A prosthetic shoulder joint is screwed to a nylon cap from the inside. This part backs the screws there.

- Datum: the joint's axis, with z = 0 on the cap's flat inner face.
- Five metal bosses of the joint, 8 mm in diameter, pass through the cap and end at z = 0. They stand on a 42.6 mm circle, the first at 270°, then every 72°.
- An M3 × 14 cap screw, head 5.5 mm, runs through each boss. Its thread begins 8 mm beyond z = 0 and needs at least 3.5 mm of engagement.
- The cap's ribs begin 26.5 mm from the axis.
- The level arm with its load tilts the joint with 29 N m. The cap must not creep under the screws.
- 25 a year.

The worst screw sees 2 × 29 / (5 × 0.0213) = 545 N. A bare 5.5 mm head would rest on its 8 mm boss and not hold the cap, so a metal ring takes the heads and spreads the pull over the cap.

It is a flat ring, laser-cut from 2 mm 6061 sheet: one profile, no bending and no tool. At 2 mm the screws still have 14 - 2 - 8 = 4 mm of thread.

The outside is 51 mm, which covers the bosses' outer edge at 50.6 mm and stays 1 mm inside the ribs. The 32 mm bore leaves 1.3 mm of metal inside the bosses and takes out the middle, which carries nothing. About 950 mm² still bears on the cap round the bosses.

The five holes are 3.4 mm, normal clearance for M3. The screws draw the ring on to the boss ends, metal to metal, so their tension doesn't depend on the nylon.

The model, in FreeCAD:

```python
"""Mounting ring."""

import FreeCAD as App
import Part
from FreeCAD import Vector
import math

MOUNT_R, MOUNT_SCREWS, RING_D, RING_BORE, RING_T = 21.3, 5, 51, 32, 2  # the ring is bedded in the cap in epoxy, which also fills the room round the bosses
CLEAR = {2: 2.4, 2.5: 2.9, 3: 3.4, 4: 4.5, 5: 5.5}


def polar(radius, angle, about=(0, 0)):
    return about[0] + radius * math.cos(math.radians(angle)), about[1] + radius * math.sin(math.radians(angle))


def circle_of(radius, count, first=0.0):
    return [polar(radius, first + 360 * k / count) for k in range(count)]


def pegs(places, d, z0, z1):
    """Cylinders between two heights at points."""
    return [Part.makeCylinder(d / 2, abs(z1 - z0), Vector(x, y, min(z0, z1))) for x, y in places]


def holes(shape, places, d, z0, z1):
    return shape.cut(pegs(places, d, z0, z1))


MOUNT_HOLES = circle_of(MOUNT_R, MOUNT_SCREWS, 270)

ring = pegs([(0, 0)], RING_D, 0, RING_T)[0]
ring = holes(ring, [(0, 0)], RING_BORE, 0, RING_T)
ring = holes(ring, MOUNT_HOLES, CLEAR[3], 0, RING_T)

result = ring
Part.show(result)
```
